This gear works near the slow end of a hand-sized robot's gearmotor, where the teeth are loaded most. It takes one reduction and gives the next, each 23:7. Heights start at the top of the gear below it on the same pin.

- Pin: fixed, steel, 1.2 mm; the gear turns on it.
- Driver: acetal, 7 teeth, shift +0.45, from −0.25 to 2.5 mm high.
- Driven: glass-filled nylon, 23 teeth, shift −0.45, from 2.55 to 6.35 mm.
- Both are module 0.4, 20°, on one axis 6.0 mm away.
- A fixed face limits the height at 6.6 mm. The housing leaves a 5.0 mm radius low down, and 2.2 mm above a height of 3.1 mm on the side away from the mating gears.
- With the output held, 48 mN m for half a second. Normal speed up to 273 rpm, greased.
- 20,000 a year are needed.

The 7-tooth pinion decides this part. With the output held its teeth take 48 / 1.4 = 34 N over 3.8 mm of contact. With a form factor near 0.5 that is 34 / (3.8 × 0.4 × 0.5) = 45 MPa, about two thirds of what acetal bears. Acetal is also slippery on a steel pin and moulds small teeth accurately.

Wheel and pinion are one moulding. The wheel has 23 teeth, is 2.2 mm thick and has a tip radius of 4.82 mm. The pinion is 4.25 mm long, so it overlaps the driven teeth at both ends.

A shift of +0.45 module thickens the pinion's roots, which are fully rounded because sharp corners would start cracks there. Between root and bore 0.48 mm is left. The pinion's tips, at 1.92 mm radius, clear the narrow part of the housing.

The 1.24 mm bore has 0.04 mm of play. End play is 0.05 mm below and 0.1 mm above. The gate is sunk 0.2 mm into the wheel's underside.

The model, in FreeCAD:

```python
"""Third gear. z = 0 is the wheel's underside, 0.05 mm above the brief's zero, which is 18.35 in GEAR_Z."""

import math
import FreeCAD as App
import Part
from FreeCAD import Vector

LEAD_IN = 0.3  # at the bore's lower mouth
STAGES = [(0.3, 7, 30), (0.25, 10, 38), (0.4, 7, 23), (0.4, 7, 23)]
TOOTH_FORMS = [(0.45, 1.3, 0.6), (0.4, 1.35, 0.55), (0.45, 1.3, 0.55), (0.45, 1.3, 0.55)]  # contact ratios of 1.15 or more with the bores' play taken up
PRESSURE_ANGLE = 20
BACKLASH, TIP_CLEARANCE = 0.1, 0.15  # modules; half the backlash comes off each gear
PINION_CLEARANCES = (0.2, 0.25, 0.2, 0.2)  # modules; the wheels' tips keep more room, so that their corners pass the pinions' round roots
GEAR_Z = [(15.7, 16.7, 18.35), (17, 18.1, 20.85), (18.4, 20.6, 24.85)]  # underside, top of the wheel, top of the pinion
GEAR_PIN_D = 1.2
GEAR_BORE = GEAR_PIN_D + 0.04
GATE_R, GATE_DIMPLE = 3, (1.4, 0.2)  # each compound gear's gate is sunk, outside its thrust face


def polar(radius, degrees):
    return Vector(radius * math.cos(math.radians(degrees)), radius * math.sin(math.radians(degrees)), 0)


def lead_in(shape, diameter, z, way):
    """Chamfers the mouths of holes that run upward from z (way 1), or downward (way -1)."""
    return shape.cut(Part.makeCone(diameter / 2 + LEAD_IN, diameter / 2, LEAD_IN, Vector(0, 0, z), Vector(0, 0, way)))


def teeth(module, count, shift, addendum, dedendum, z, gap_inward):
    """Involute teeth with full round roots at height z, with a tooth on +x, or with a gap on -x."""
    angle = math.radians(PRESSURE_ANGLE)
    pitch_r = module * count / 2
    base_r = pitch_r * math.cos(angle)
    root_r, tip_r = pitch_r - module * dedendum, pitch_r + module * addendum
    thickness = module * (math.pi / 2 + 2 * shift * math.tan(angle) - BACKLASH / 2)

    def roll(r):
        return math.acos(min(1, base_r / r))

    def half(r):
        return thickness / (2 * pitch_r) + math.tan(angle) - angle - math.tan(roll(r)) + roll(r)

    def floor(r):
        """How deep a round root reaches if it leaves the flanks at r."""
        gap = math.pi / count - half(r)
        return r * (math.cos(gap) - math.sin(gap) * (1 - math.sin(gap + roll(r))) / math.cos(gap + roll(r)))

    form_r = min((root_r + module * k / 200 for k in range(200)), key=lambda r: abs(floor(r) - root_r))
    flank = (form_r, (form_r + tip_r) / 2, tip_r)
    halves = [math.degrees(half(r)) for r in flank]
    step = 360 / count
    edges = []
    for k in range(count):
        middle = k * step + (180 + step / 2 if gap_inward else 0)
        rising = [polar(r, middle - a) for r, a in zip(flank, halves)]
        falling = [polar(r, middle + a) for r, a in zip(flank, halves)][::-1]
        tip = [polar(tip_r, middle + side * halves[2]) for side in (-1, 0, 1)]
        root = [polar(form_r, middle + halves[0]), polar(root_r, middle + step / 2), polar(form_r, middle + step - halves[0])]
        edges += [Part.Arc(*points).toShape() for points in (rising, tip, falling, root)]
    return Part.Face(Part.Wire(edges)).translated(Vector(0, 0, z))


def pinion_teeth(stage, z, gap_inward):
    (module, count, _), (shift, own, mate) = STAGES[stage], TOOTH_FORMS[stage]
    return teeth(module, count, shift, own, mate + PINION_CLEARANCES[stage], z, gap_inward)


def wheel_teeth(stage, z, gap_inward):
    (module, _, count), (shift, mate, own) = STAGES[stage], TOOTH_FORMS[stage]
    return teeth(module, count, -shift, own, mate + TIP_CLEARANCE, z, gap_inward)


stage = 2
on_middle_pin = True

under, wheel_top, pinion_top = GEAR_Z[stage]
wheel = wheel_teeth(stage, 0, stage == 2).extrude(Vector(0, 0, wheel_top - under))
pinion = pinion_teeth(stage + 1, wheel_top - under, on_middle_pin).extrude(Vector(0, 0, pinion_top - wheel_top))
gear = wheel.fuse(pinion).removeSplitter()
gear = gear.cut(Part.makeCylinder(GEAR_BORE / 2, pinion_top - under))
gear = lead_in(gear, GEAR_BORE, 0, 1)
dimple_r, dimple_depth = GATE_DIMPLE[0] / 2, GATE_DIMPLE[1]
gear = gear.cut(Part.makeCone(dimple_r, dimple_r - dimple_depth * math.tan(math.radians(15)), dimple_depth, Vector(GATE_R, 0, 0)))

result = gear
Part.show(result)
```
